- Sets and keeps the preload of two thin ball bearings on a robot joint's aluminium hub.
- Datum: Z 0 is the end face of the lower inner race, Z pointing away from the bearings.
- Hub thread: M35 × 0.75, from Z 0.5 to 3.5, with the last 0.5 mm chamfered.
- Beyond Z 3.5 a cable crosses close to the hub, so the nut must end before that.
- Inner race: 35 mm bore, 38.8 mm outside. The outer race and shield beside it must not be touched.
- The joint later passes through a 43.8 mm hole, nut included.
- Turned by hand with a spanner until the joint has no rock and only a light drag; a liquid compound then locks it.
- Load: light preload, plus a tilting moment of up to 12 N m on the joint.
- Needed: 4,000 a year.

The nut has to turn smoothly on a fine aluminium thread while someone feels for the drag. Brass C360 runs well on aluminium and cuts cleanly, so I turn and thread it from tube.

It is 3.2 mm thick and stops 0.3 mm short of the cable's space. From Z 0.5 to the chamfer, 2.5 mm of full thread engages, or 3.3 turns. The tilting moment is worth about 12 / 0.035 = 340 N at the thread's edge, little for that length.

A raised nose, 37.6 mm across and 0.3 mm high, bears on the inner race alone, 0.6 mm inside its edge. The body behind it is 40.5 mm across and passes the 43.8 mm hole with 1.6 mm to spare all round.

Two flats, 38 mm apart and 1.6 mm high, are milled at the back for a thin spanner.

CAD program (CadQuery, mm):

```python
"""Bearing nut M35. Z 0 is the nose's face, on the inner race; the nut lies at negative Z, so Z here runs opposite to the brief's."""

import cadquery as cq

NUT_M35 = dict(thread=35, nose=37.6, outside=40.5, flats=38)
NUT_THICK = 3.2
NUT_NOSE = 0.3
NUT_FLATS = 1.6


def nut_outside(nut):
    """(radius, z) from the nose, which bears on the inner race alone, to the back."""
    r = nut["outside"] / 2
    nose = nut["nose"] / 2
    return [(nose, 0), (nose, -NUT_NOSE), (r, -NUT_NOSE), (r, 0.5 - NUT_THICK), (r - 0.5, -NUT_THICK)]


nut = NUT_M35

flats = (
    cq.Workplane("XY", origin=(0, 0, -NUT_THICK))
    .pushPoints([(nut["flats"] / 2 + 1.5, 0), (-nut["flats"] / 2 - 1.5, 0)])
    .rect(3, nut["outside"])
    .extrude(NUT_FLATS)
)

result = (
    cq.Workplane("XZ")
    .polyline([(nut["thread"] / 2, 0), (nut["thread"] / 2, -NUT_THICK), *nut_outside(nut)[::-1]])
    .close()
    .revolve(360, (0, 0), (0, 1))
    .cut(flats)
)
```
